Between a robot's torso shell and its turning shoulder, a bare metal mount shows. Hide it with a fixed ring that leads the eye from one to the other.

Positions are along the shoulder's axis from the mount's end face, outward positive.
- The end face carries a centring step of 98 mm diameter, 3 mm high. Outside the step, the face is only a 0.5 mm rim with three ears for fixing. They have M3 threads, 6 mm deep, on a 106 mm circle: one at the bottom, the others 120° to each side of it.
- On top, the mount has a seat 59 mm from the axis, between -20 and 0. An M8 hoisting eye (DIN 580), 36 mm across and with a 20 mm collar, is screwed in there, with its centre at -10, and must go in with the ring fitted.
- The torso shell's opening is 148 mm across at -36, 136 at -18 and 128 at +7.
- The turning shoulder begins at +8.5 and is 124 mm across there.
- Visible, touched by people; 100 a year.

This is a light, visible ring with a curved outline, so it is printed in PA12 and painted.

The outside tapers from 146 mm across at -36 to 124 mm at +7. It stays inside the shell's opening and meets the shoulder at the shoulder's own diameter, with a 1.5 mm gap for the motion. The wall is 2 mm.

An inner flange, 3 mm thick, lies on the mount's end face. Its 98.8 mm bore slips over the 98 mm step and centres the ring within 0.4 mm, which keeps its rim in line with the shoulder's; the flat end face keeps the gap even all round. Three M3 screws on a 106 mm circle hold it, and none of them stands at the top, where the hoisting eye goes.

A 32 mm hole through the top lets the eye's 20 mm collar down to its metal seat, so that the ring never carries the robot's weight. A 28 mm hole round the eye's own centre would be too small: at its edge toward the torso, the ring's skin stands 9.3 mm above the seat, where the turning eye sweeps 15.8 mm from its centre and the hole would give 14. The eye would jam about two turns before it is seated. So the hole is wider, and its centre lies 2 mm nearer the torso than the eye's. It reaches 18 mm from the eye's centre there, to -28, where the eye sweeps 16.5 mm; toward the shoulder it ends at +4, which leaves 3 mm of the rim. It is cut down to 58 mm from the axis, 1 mm below the seat, because the flange begins right at the collar's edge and must stay below the seat even where the ring sits 0.4 mm high on its step.

The part in CadQuery (millimetres):

```python
"""Shoulder collar. Its axis is z: the mount's end face, from which the brief counts, is at z = 182, and the top is toward +y."""

import cadquery as cq

SHOULDER_SEAM = 190  # output face of the shoulder pitch module
WALL = 2
SHOULDER_ROOT = 62
CLEAR_M3 = 3.4
FAR = 400
ARM_NOSE_L = 13
COVER_FLOOR = 3  # under a cover's screw head
COLLAR_SEAT, COLLAR_PILOT = SHOULDER_SEAM - ARM_NOSE_L + 5, 49
EYE_SEAT, EYE_R = 20, 59  # for the hoist: a DIN 580 M8 eye bolt stands on its collar on top of each shoulder mount, 30 outside the head
COLLAR = ((73, 146), (66.5, 164), (SHOULDER_ROOT, SHOULDER_SEAM - 1))  # radius and x at its foot, middle and lip

(r0, x0), (r1, x1), (r2, x2) = COLLAR
floor = COLLAR_SEAT + COVER_FLOOR

collar = (
    cq.Workplane("XZ")
    .moveTo(r0 - WALL, x0)
    .lineTo(r0, x0)
    .threePointArc((r1, x1), (r2, x2))
    .lineTo(r2 - WALL, x2)
    .lineTo(r2 - WALL, floor)
    .lineTo(COLLAR_PILOT + 0.4, floor)
    .lineTo(COLLAR_PILOT + 0.4, COLLAR_SEAT)
    .lineTo(r2 - 1.2, COLLAR_SEAT)
    .threePointArc((r1 - WALL, x1), (r0 - WALL, x0))
    .close()
    .revolve(360, (0, 0, 0), (0, 1, 0))
)

# from below the eye's seat; 2 nearer the torso, where the skin is higher and the turning eye sweeps wider
eye = (
    cq.Workplane("XZ", origin=(0, EYE_R - 1, COLLAR_SEAT - EYE_SEAT / 2 - 2))
    .circle((EYE_SEAT + 12) / 2)
    .extrude(-FAR)
)

screws = (
    cq.Workplane("XY", origin=(0, 0, floor))
    .polarArray(106 / 2, 30, 360, 3)
    .circle(CLEAR_M3 / 2)
    .extrude(-COVER_FLOOR)
)

result = collar.cut(eye).cut(screws)
```
